- Foot of a gripper, locking it to a robot arm's wrist. Heights are from the arm's mating plane.
- Gripper body: flat underside at 3.9 mm. Three recesses, 6.8 mm across at the mouth, 6.6 at the floor and 1.1 deep, at radius 17 mm and 52, 128 and 270°, each with a pilot for a 2.2 × 6 mm screw.
- Arm socket: takes a 40.8 mm spigot from 1.05 to 3.9 mm. Two keys at ±x ramp down to the plane; between them a 27 mm channel is clear to 1.65 mm.
- Lock ring: two hooks with necks between radius 16.1 and 17.3 mm, and heads out to 18.4 mm above height 2.5. They need entries 14° and 24° wide, starting at −18° and 162°, then turn 22°.
- In the middle sits a contact shield 26.7 mm across with two lugs, 30 mm over both, 6 wide and 1.3 thick, under the body. It has no other hold.
- Tipping load 0.7 N m. 3,000 a year.

Most of the underside belongs to the arm; my part is to make a ring this thin strong enough. The hooks pull on a shelf 1.45 mm thick. Tipping about the spigot's rim loads one hook with roughly 0.7 / (0.018 + 0.020) = 18 N, which PA6-GF30 carries easily, and it stands the rubbing of repeated locking.

The screw heads have to lie inside the ring, which leaves only 0.2 mm of plate above them. So a round pilot 1.1 mm high stands on top at each screw and fills the body's recess. It gives the head 1.3 mm of plastic to clamp. It also takes twist and side load off the screw: its 6.6 mm foot has 0.1 mm play a side in the recess's mouth, and the screw 0.15 mm in its 2.5 mm hole, so the pilot touches first. A 6.4 mm foot would have 0.2 mm a side, and the screw would touch before it.

Unequal entries make sure that it goes on one way round. Pockets in the top trap the shield's lugs with 0.12 mm play, so the shield needs no screws. In the bayonet slots the mould's two halves shut on each other, and the tool has no slides.

The model, in CadQuery:

```python
"""Coupling."""

import math
import cadquery as cq

BODY_R, BODY_Z = 27.5, 3.9
CLEAR_D = 2.5
HEAD_ROOM_D = 4.6
COUPLING_SCREW_R, COUPLING_SCREW_ANGLES = 17.0, (52, 128, 270)
COUPLING_R, LAND_Z, CHANNEL_Z, KEY_R = 20.4, 1.05, 1.65, 16.0
CONTACT_BOSS_R, CONTACT_BOSS_PLAY = 13.35, 0.12
COUPLING_PILOT_D, COUPLING_PILOT_H, COUPLING_SEAT_Z = 6.6, 1.1, 3.7  # the pilots have less play in the body than the screws in their holes
BAYONET_IN, BAYONET_NECK, BAYONET_OUT, BAYONET_Z, BAYONET_TURN = 16.1, 17.3, 18.4, 2.5, 22
BAYONET_ENTRIES = ((-18, 14), (162, 24))  # start, width in degrees: the arm's wide lug passes only one, so it goes on one way round
LUG_X = 15.0
LUG_W = 6.0
LUG_T = 1.3


def polar(radius, angle):
    return radius * math.cos(math.radians(angle)), radius * math.sin(math.radians(angle))


COUPLING_SCREWS = [polar(COUPLING_SCREW_R, a) for a in COUPLING_SCREW_ANGLES]

bore_r = CONTACT_BOSS_R + CONTACT_BOSS_PLAY
coupling = (
    cq.Workplane("XZ")
    .polyline([(bore_r, 0), (KEY_R, LAND_Z), (COUPLING_R, LAND_Z), (COUPLING_R, BODY_Z), (bore_r, BODY_Z)])
    .close()
    .revolve(360, (0, 0), (0, 1))
)

# the channel leaves two ramped keys
channel = cq.Workplane("XY").box(2 * (bore_r + 0.05), 2 * BODY_R, CHANNEL_Z, centered=(True, True, False))
coupling = coupling.cut(channel)

pilot = cq.Solid.makeCone(COUPLING_PILOT_D / 2, COUPLING_PILOT_D / 2 - 0.2, COUPLING_PILOT_H)
pilots = (
    cq.Workplane("XY", origin=(0, 0, BODY_Z))
    .pushPoints(COUPLING_SCREWS)
    .eachpoint(lambda loc: pilot.moved(loc), useLocalCoordinates=True)
)
coupling = coupling.union(pilots)

head_room = cq.Workplane("XY").pushPoints(COUPLING_SCREWS).circle(HEAD_ROOM_D / 2).extrude(COUPLING_SEAT_Z)
clearance = (
    cq.Workplane("XY", origin=(0, 0, COUPLING_SEAT_Z))
    .pushPoints(COUPLING_SCREWS)
    .circle(CLEAR_D / 2)
    .extrude(BODY_Z)
)
coupling = coupling.cut(head_room).cut(clearance)

for start, entry in BAYONET_ENTRIES:  # bayonet slots; the lock ring and its detent are the arm's
    for outer, low, arc in ((BAYONET_OUT, BAYONET_Z, entry + BAYONET_TURN), (BAYONET_NECK, 0, entry + BAYONET_TURN), (BAYONET_OUT, 0, entry)):
        slot = (
            cq.Workplane("XZ")
            .polyline([(BAYONET_IN, low), (outer, low), (outer, BODY_Z), (BAYONET_IN, BODY_Z)])
            .close()
            .revolve(arc, (0, 0), (0, 1))
            .rotate((0, 0, 0), (0, 0, 1), start)
        )
        coupling = coupling.cut(slot)

# pockets for the contact boss's lugs
pockets = cq.Workplane("XY", origin=(0, 0, BODY_Z - LUG_T)).box(
    2 * (LUG_X + CONTACT_BOSS_PLAY), LUG_W + 2 * CONTACT_BOSS_PLAY, LUG_T, centered=(True, True, False)
)
coupling = coupling.cut(pockets)

result = coupling
```
